A satellite receiver with a built-in compass stands on top of a drone's mast, and this piece joins the two. With the receiver's flat underside as datum, 44 mm across and held by foam tape, the mast is an upright carbon tube of 8 mm outside and 6 mm bore that ends 2 mm below it and is bonded in; a 2.4 mm cable with crimped contacts runs down through its middle. The receiver weighs 37 g and sees 2 g and rain, nothing near it may be magnetic, and 300 pieces a year are needed.

The compass rules out steel, and everything here is round about one axis, so the seat is turned from 6061 bar.

The loads are tiny: 37 g at 2 g is 0.7 N. Bond areas therefore set the size. The top is a 24 mm disc, which gives the tape about 430 mm² round the cable hole. Below it the part narrows in a cone to an 11 mm neck, since only the mast has to be held there.

The socket is 8.1 mm in diameter and 10 mm deep. That leaves 0.05 mm all round for adhesive and is long enough to keep the receiver square to the mast. The neck's wall is 1.45 mm.

A 2 mm floor stops the mast, so the tube's end can't lift the tape. The 5 mm hole through it passes the cable with its contacts already crimped. The total height is 12 mm.

The part in FreeCAD (millimetres):

```python
"""Puck seat."""

import FreeCAD as App
import Part
from FreeCAD import Vector

MAST_HOLE = 8.1
PUCK_WAY = 5
PUCK_FLOOR = 2
PUCK_SEAT = (24, 11, 12)


def turned(profile):
    """A solid of revolution about z from (radius, z) corners."""
    points = [Vector(r, 0, z) for r, z in profile]
    face = Part.Face(Part.makePolygon(points + points[:1]))
    return face.revolve(Vector(0, 0, 0), Vector(0, 0, 1), 360)


SEAT_OUTSIDE = [(PUCK_SEAT[1] / 2 - 0.4, -PUCK_SEAT[2]), (PUCK_SEAT[1] / 2, 0.4 - PUCK_SEAT[2]), (PUCK_SEAT[1] / 2, -6), (PUCK_SEAT[0] / 2, -1.2), (PUCK_SEAT[0] / 2, 0)]

seat = turned([(0, -PUCK_SEAT[2]), *SEAT_OUTSIDE, (0, 0)])
seat = seat.cut(Part.makeCylinder(MAST_HOLE / 2, PUCK_SEAT[2] - PUCK_FLOOR, Vector(0, 0, -PUCK_SEAT[2])))
seat = seat.cut(Part.makeCylinder(PUCK_WAY / 2, PUCK_SEAT[2] + 2, Vector(0, 0, -PUCK_SEAT[2] - 1)))

result = seat
Part.show(result)
```
